- Brings fire water up from a valve inside the machine to a swivel elbow above its roof.
- Datum: the top face of the valve, on the pipe's axis.
- Valve: G3 female thread, 25 mm deep.
- Swivel elbow: G3 female thread, 25 mm deep, its lower face 118 mm above the datum.
- Between them the pipe passes a 98 mm hole in the sheet-metal roof, which slopes by about 14° there.
- Water: 40 L/s at 12 bar, often dirty. Bores on both sides are 79 mm.
- It must unscrew so that the roof can come off.
- Number: 60 a year.

Length follows from the two sockets: 118 mm between faces and 25 mm of thread in each make 168 mm. What is left to choose is the pipe and its wall.

I take stainless 304 pipe of 89 mm with a 5 mm wall. Its 79 mm bore matches the fittings, so the water, at 8 m/s, meets no step. Under the root of the G3 thread about 3 mm of wall remains, and 12 bar puts 16 MPa in it.

The lathe faces both ends and cuts the threads. Each end is turned to 87.9 mm for 34 mm, which gives the thread 9 mm to run out. The middle keeps the pipe's own surface and passes the sloping roof hole with at least 2 mm all round. Nothing is welded on, so it unscrews.

The part in OpenSCAD (millimetres):

```openscad
// Riser. z = 0 is the pipe's lower end, 25 mm below the datum; z points up.

$fn = 96;

SWIVEL_Z = 988;
HEADER = [1010, 587];
PIPE_D = 89;
PIPE_WALL = 5;
PIPE_SET = 48;
G3 = 87.9;
G3_GRIP = 25;
NIPPLE_L = 90;
JET_VALVE_L = 170;
JET_VALVE_Z = HEADER[1] + PIPE_SET + NIPPLE_L - G3_GRIP;
RISER_Z = JET_VALVE_Z + JET_VALVE_L - G3_GRIP;
RISER_L = SWIVEL_Z + G3_GRIP - RISER_Z;

// Pipe with a thread, and room for its run-out, at both ends.
module nipple_section(d, wall, length, thread, grip) {
    end = [
        [thread / 2 - 1.5, 0],
        [thread / 2, 1.5],
        [thread / 2, grip + 9],
        [d / 2, grip + 10]
    ];
    polygon(concat(
        [[d / 2 - wall, 0]],
        end,
        [for (i = [len(end) - 1 : -1 : 0]) [end[i][0], length - end[i][1]]],
        [[d / 2 - wall, length]]
    ));
}

rotate_extrude()
    nipple_section(PIPE_D, PIPE_WALL, RISER_L, G3, G3_GRIP);
```
